Two like shafts meet at right angles in a robot's hand, joined by mitre gears. One is driven by a belt pulley; the other drives a reducer. Distances run along the shaft from the point where the axes cross.

- Mitre gear: 6 mm bore from 7.9 to 20 mm, keyway for a 2 mm key.
- Bearing 698 (8 mm bore) from 24 to 30 mm and a 10 × 20 × 7 lip seal from 31 to 38 mm; both are in place before the shaft goes in from outside. Retaining compound holds the 698 on the shaft.
- Bearing 628 (8 mm bore) from 48 to 56 mm, pressed on the shaft; it alone locates it.
- Pulley: 8 mm bore from 56 to 74 mm. Reducer input: 8 mm bore from 59.2 mm, whose floor rests on the shaft's end at 73 mm. Both have a keyway for a 3 mm key and an M3 end screw.
- Peak torque 1 Nm, belt pull 200 N at 67 mm, 3,400 rpm.
- 800 a year.

One shaft can serve both places, since pulley and reducer input share the same bore, key and end screw.

The diameters step so that everything passes in order: 5.98 mm for the gear, 7.98 mm through the inner bearing, a 10 mm collar for the seal, an 8 mm journal for the 628 and a 7.98 mm stub. The collar's leading end tapers over 1.5 mm to open the seal's lip, and stops 0.1 mm short of the 698, so that only the 628 locates the shaft while the compound sets. The end at 73 mm lies 1 mm inside the pulley, whose washer can then clamp the hub.

The gear's stub is weakest in torsion. Under its 1.2 mm keyseat 4.78 mm remains: 16 × 1,000 / (π × 4.78³) = 47 MPa. The gear also bends it: the teeth mesh 8.6 mm from either shaft's axis and push with 1,000 / 8.6 = 116 N, which at the keyseat's end, 10.4 mm further out, gives 116 × 10.4 / 10.7 = 113 MPa, the highest stress in the shaft. The belt bends the journal by 200 × 15 / 50 = 60 MPa. Hence 42CrMo4, quenched and tempered, turned from both ends, with the collar induction hardened to at least 45 HRC for the seal's lip, journals and seal track then ground in one holding and the keyseats milled.

CAD program (CadQuery, mm):

```python
"""Bevel shaft."""

import cadquery as cq

PITCH = {3: 0.5, 4: 0.7, 5: 0.8, 6: 1, 8: 1.25, 10: 1.5, 12: 1.75, 16: 2, 32: 1.5}
TAP_DRILL = {3: 2.5, 4: 3.3, 5: 4.2, 6: 5, 8: 6.8, 10: 8.5, 12: 10.2, 16: 14, 32: 30.5}
LEAD = 0.6  # rise of the taper that leads the collar into the seal's lip
SLIP = 0.04  # the stubs are half of this under their bores
KEY_HEIGHT = {2: 0.8, 3: 1.2, 5: 2, 6: 2.5}
CHAMFER = 0.3

SHAFT_BEARING_WIDTH = 6
LOCATING_BEARING_BORE, LOCATING_BEARING_WIDTH = 8, 8
SHAFT_SEAL_BORE = 10
MITRE_BACK = 20
MITRE_BORE = 6
MITRE_KEY = 2
MITRE_KEY_Z = 14
BEARING_Z = (24, 48)
SHAFT_Z = (8, 73)
END_FLOAT = 0.1  # between the shaft's collar and the inner bearing
SHAFT_KEY, SHAFT_KEY_L, SHAFT_KEY_Z = 3, 10, 66  # DIN 6885 A: width, length and middle; the gear's key is as long

COLLAR_Z = (BEARING_Z[0] + SHAFT_BEARING_WIDTH + END_FLOAT, BEARING_Z[1])  # the seal runs on the collar, whose end is tapered for its lip
JOURNAL_END, STUB_D = BEARING_Z[1] + LOCATING_BEARING_WIDTH, LOCATING_BEARING_BORE - SLIP / 2  # a sliding fit for the pulley or the reducer input, and for the inner bearing
MITRE_STUB_D = MITRE_BORE - SLIP / 2

# (radius, z) corners of the turned profile
BEVEL_SHAFT = [
    (0, SHAFT_Z[0]),
    (MITRE_STUB_D / 2 - CHAMFER, SHAFT_Z[0]),
    (MITRE_STUB_D / 2, SHAFT_Z[0] + CHAMFER),
    (MITRE_STUB_D / 2, MITRE_BACK),
    (STUB_D / 2 - CHAMFER, MITRE_BACK),
    (STUB_D / 2, MITRE_BACK + CHAMFER),
    (STUB_D / 2, COLLAR_Z[0]),
    (SHAFT_SEAL_BORE / 2 - LEAD, COLLAR_Z[0]),
    (SHAFT_SEAL_BORE / 2, COLLAR_Z[0] + 1.5),
    (SHAFT_SEAL_BORE / 2, COLLAR_Z[1] - CHAMFER),
    (SHAFT_SEAL_BORE / 2 - CHAMFER, COLLAR_Z[1]),
    (LOCATING_BEARING_BORE / 2, COLLAR_Z[1]),
    (LOCATING_BEARING_BORE / 2, JOURNAL_END),
    (STUB_D / 2, JOURNAL_END),
    (STUB_D / 2, SHAFT_Z[1] - CHAMFER),
    (STUB_D / 2 - CHAMFER, SHAFT_Z[1]),
    (0, SHAFT_Z[1]),
]

shaft = cq.Workplane("XZ").polyline(BEVEL_SHAFT).close().revolve(360, (0, 0), (0, 1))

# Keyseats
for width, d, z in ((SHAFT_KEY, STUB_D, SHAFT_KEY_Z), (MITRE_KEY, MITRE_STUB_D, MITRE_KEY_Z)):
    floor = d / 2 + KEY_HEIGHT[width] - width
    shaft = shaft.cut(
        cq.Workplane("YZ", origin=(floor, 0, z)).slot2D(SHAFT_KEY_L, width, 90).extrude(width)
    )

# Threads are drawn at their major diameter; a blind one is drilled three pitches deeper.
size, depth = 3, 7
shaft = (
    shaft.faces(">Z")
    .workplane(origin=(0, 0, SHAFT_Z[1]))
    .cboreHole(TAP_DRILL[size], size, depth, depth + 3 * PITCH[size])
)

result = shaft
```
